Design the insulating body of a floating plug. It takes a board edge 1.6 mm thick and 23 mm wide, with nine fingers at 2.54 mm.

Measure from the fan's rear face and the slot's middle. The board's edge stops at 11.5 mm. Before plugging, the body hangs 0.4 mm low, and the board may be another 0.25 mm off.

The contacts are forks 0.6 mm thick, 3.5 mm high and 9.9 mm long, with a barbed shank 1.6 mm wide behind. Counted from the left, looking into the mouth, ground (7 and 8) must touch 0.5 mm before the rest, and presence (9) 0.5 mm after.

A holder supports you on blocks 12.1 to 20 mm each side, ending at 6.7 mm; their tops slope from 1.05 mm above the middle at the fan to 0.99 mm at the end. Each has a nib 0.8 mm high and 0.9 mm long, 18.6 to 19.9 mm from the middle, centred at 5.2 mm. Screws of 2 mm pass 9 mm each side, 5.2 mm below the middle. A circuit board lies behind you, its front at 5.5 mm. While you hang, the bay's floor is 8.3 mm below the middle. V-0; 50,000 a year.

The contact order is moulded in. The forks are all alike, but their cells have floors at three depths, 0.5 mm apart: ground furthest forward, presence furthest back. One contact tool serves all nine.

The slot is 23.4 × 1.8 mm and its floor lies 1 mm beyond the stopped board, so the board never bottoms. Its mouth widens to 25.6 × 4.3 mm and is set 0.25 mm high, because the body hangs low: the edge can arrive 1.6 mm above the slot's middle and still be caught.

Each cell is 1.4 mm wide at its floor and widens a little with the draft, which leaves at least 0.9 mm of plastic between neighbours. Slots through the back grip the contacts' barbs.

Two wings rest on the holder's blocks, with notches for the nibs. An apron below the nose takes the two screws, which also clamp the circuit board.

PBT-GF30 V0 keeps its size beside soldered pins. Nose and cells draw straight forward; only the wings' notches need small slides.

The model, in CadQuery:

```python
"""Connector housing.

z = 0 lies 6.7 mm behind the fan's rear face, at the ends of the holder's blocks; z runs out through the mouth, y up from the slot's middle.
PLUG_Z, PLUG_SCREW_Z and APRON_BOTTOM are heights over the bay's floor.
"""

import math

import cadquery as cq

DRAFT = 0.5
FAN = 40
PLUG_Z = 8.3
NOSE, NOSE_LONG, NOSE_CHAMFER = (31.6, 6), 12.8, 0.6
WING_THICK, WING_LONG, WING_GUSSET, WING_NOTCH, WING_NOTCH_Z = 2, 6.5, 2.6, (1.4, 1, 1.5), -0.8
WING_Y = NOSE[1] / 2 - WING_THICK
APRON_HALF, APRON_THICK, APRON_PAD, APRON_BOTTOM = 11.8, 1.2, 0.8, 0.8
PLUG_SCREW_Y = 9
PLUG_SCREW_Z = 3.1
PLUG_SCREW_CLEAR = 2.4
PINS, PIN_PITCH, CARD_SLOT, CARD_IN, END_GAP = 9, 2.54, (23.4, 1.8), 8, 1
MOUTH, MOUTH_UP, FUNNEL_DEEP, FUNNEL_ANGLE = (25.6, 4.3), 0.25, 1.7, 40  # more lead-in above, as the nose hangs low in its float
PIN_Y = [(k - (PINS - 1) / 2) * PIN_PITCH for k in range(PINS)]
CELL, CELL_FLOOR, STAGGER, CORING, CORING_Y, CORING_FLOOR = (1.4, 3.9), 0.2, 0.5, (1.4, 3.8), 14.1, 1.5
PIN_SEAT = [CELL_FLOOR + STAGGER * step for step in (1, 1, 1, 1, 1, 1, 2, 2, 0)]  # ground (7, 8) makes first, presence (9) last
CONTACT_THICK = 0.6
SHANK = 1.6


def wing_notch():
    long, high, deep = WING_NOTCH
    return cq.Workplane(origin=(FAN / 2 - deep, WING_Y - high, WING_NOTCH_Z - long)).box(
        2 * deep, 2 * high, long, centered=False
    )


def cavity(size, y, floor):
    """A pocket that widens by the draft from its floor upwards."""
    flare = 2 * NOSE_LONG * math.tan(math.radians(DRAFT))
    return (
        cq.Workplane(origin=(y, 0, floor))
        .rect(*size)
        .workplane(offset=NOSE_LONG)
        .rect(size[0] + flare, size[1] + flare)
        .loft(ruled=True)
    )


half, top = NOSE[0] / 2, NOSE[1] / 2

gusset = (
    cq.Workplane("XZ", origin=(0, WING_Y, 0))
    .polyline([(half - 1, 0), (FAN / 2, 0), (half - 0.1, WING_GUSSET), (half - 1, WING_GUSSET)])
    .close()
    .extrude(-WING_THICK)
)
wing = (
    cq.Workplane(origin=((APRON_HALF + FAN / 2) / 2, top - WING_THICK / 2, 0))
    .rect(FAN / 2 - APRON_HALF, WING_THICK)
    .extrude(-WING_LONG, taper=DRAFT)
    .union(gusset)
    .cut(wing_notch())
)

nose = (
    cq.Workplane()
    .rect(*NOSE)
    .extrude(NOSE_LONG, taper=DRAFT)
    .faces(">Z")
    .edges("<Y")
    .chamfer(NOSE_CHAMFER)
)

apron = (
    cq.Workplane(origin=(0, APRON_BOTTOM - PLUG_Z, -APRON_THICK))
    .box(2 * APRON_HALF, top - 0.1 - APRON_BOTTOM + PLUG_Z, APRON_PAD + APRON_THICK, centered=(True, False, False))
    .edges("|Z and <Y")
    .fillet(1)
    .faces(">Z")
    .workplane(origin=(0, 0, 0))
    .pushPoints([(side * PLUG_SCREW_Y, PLUG_SCREW_Z - PLUG_Z) for side in (-1, 1)])
    .hole(PLUG_SCREW_CLEAR)
)

housing = wing.union(wing.mirror("YZ")).union(nose).union(apron)

cells = [(CELL, y, floor) for y, floor in zip(PIN_Y, PIN_SEAT)]
corings = [(CORING, side * CORING_Y, CORING_FLOOR) for side in (-1, 1)]
for size, y, floor in (*cells, *corings, (CARD_SLOT, 0, NOSE_LONG - CARD_IN - END_GAP)):
    housing = housing.cut(cavity(size, y, floor))

funnel = (
    cq.Workplane(origin=(0, MOUTH_UP, NOSE_LONG))
    .rect(*MOUTH)
    .extrude(-FUNNEL_DEEP, taper=FUNNEL_ANGLE)
)
contacts = (
    cq.Workplane()
    .pushPoints([(y, 0) for y in PIN_Y])
    .box(CONTACT_THICK, SHANK, 4 * APRON_THICK)
)

result = housing.cut(funnel).cut(contacts)
```
